This is the long side member of the welded frame under a small tracked robot's deck; the frame is 930 mm long and 504 mm wide outside. Measured from the frame's front end, its top and its outer face: end members 25 mm wide and 50 high share the corners, and a cross member meets the inner face from 285 to 310 mm. M5 deck screws enter the outer face 14.3 mm below the top, at 45, 255, 675 and 885 mm, and M5 cabinet screws enter the top 16 mm in, at 360, 610 and 860 mm. The track's lugs pass 62 mm below the top. It carries half of a 48 kg cabinet and crate, doubled by jolts, so 470 N, in damp and dust. One piece should serve left and right, 60 a year.

The end members set 25 × 50 mm, so I use box tube of that size in S235, sawn to 930 mm. Strength doesn't decide the wall: 470 N spread over the 620 mm behind the cross member gives 36 N m, and 2 mm of wall leaves a section modulus of about 2,900 mm³ at a screw hole, so 13 MPa. Two millimetres is too thin for an M5 thread, so each screw gets a blind rivet nut in a 7 mm hole.

Both ends are mitred at 45°, which closes the tube at the corners and leaves no open end for water. The deck's four holes lie symmetrically about the middle, but the cabinet's three don't. I drill those three and their mirror images, six in all, so the same rail fits either side. Three stay unused under the deck.

CAD program (CadQuery, mm):

```python
"""Side rail. The origin is the middle of the tube: 465 from either end, 25 below the top and 12.5 in from the outer face. z points up."""

import cadquery as cq

DECK_T = 2.66
RIVET_NUT_D = 7
FRAME_W = 504
FRAME_L = 930
RAIL_W, RAIL_H, RAIL_WALL, RAIL_R = 25, 50, 2, 4
LIP_SCREW_DROP = 17
LIP_SCREW_YS = (45, 255, 675, 885)
CAB_SCREW_X, CAB_SCREW_YS = 236, (360, 610, 860)


def rail(length):
    """A mitred length of the frame's box tube along x, its outer face toward -y."""
    stock = length + RAIL_W
    bore = (
        cq.Workplane("XY")
        .box(stock, RAIL_W - 2 * RAIL_WALL, RAIL_H - 2 * RAIL_WALL)
        .edges("|X")
        .fillet(RAIL_R - RAIL_WALL)
    )
    tube = cq.Workplane("XY").box(stock, RAIL_W, RAIL_H).edges("|X").fillet(RAIL_R).cut(bore)

    middle = (length - RAIL_W) / 2
    mitre = (
        cq.Workplane("XY")
        .polyline([
            (-middle - RAIL_W, -RAIL_W),
            (middle + RAIL_W, -RAIL_W),
            (middle - RAIL_W, RAIL_W),
            (-middle + RAIL_W, RAIL_W),
        ])
        .close()
        .extrude(RAIL_H, both=True)
    )
    return tube.intersect(mitre)


def make_side_rail():
    lip_face = cq.Workplane("XZ", origin=(0, -RAIL_W / 2, RAIL_H / 2 + DECK_T - LIP_SCREW_DROP))
    top_face = cq.Workplane("XY", origin=(0, (FRAME_W - RAIL_W) / 2 - CAB_SCREW_X, RAIL_H / 2))
    return (
        rail(FRAME_L)
        .copyWorkplane(lip_face)
        .pushPoints([(y - FRAME_L / 2, 0) for y in LIP_SCREW_YS])
        .hole(RIVET_NUT_D, RAIL_WALL + 1)
        .copyWorkplane(top_face)
        .pushPoints([(way * (y - FRAME_L / 2), 0) for y in CAB_SCREW_YS for way in (-1, 1)])
        .hole(RIVET_NUT_D, RAIL_WALL + 1)
    )


result = make_side_rail()
```
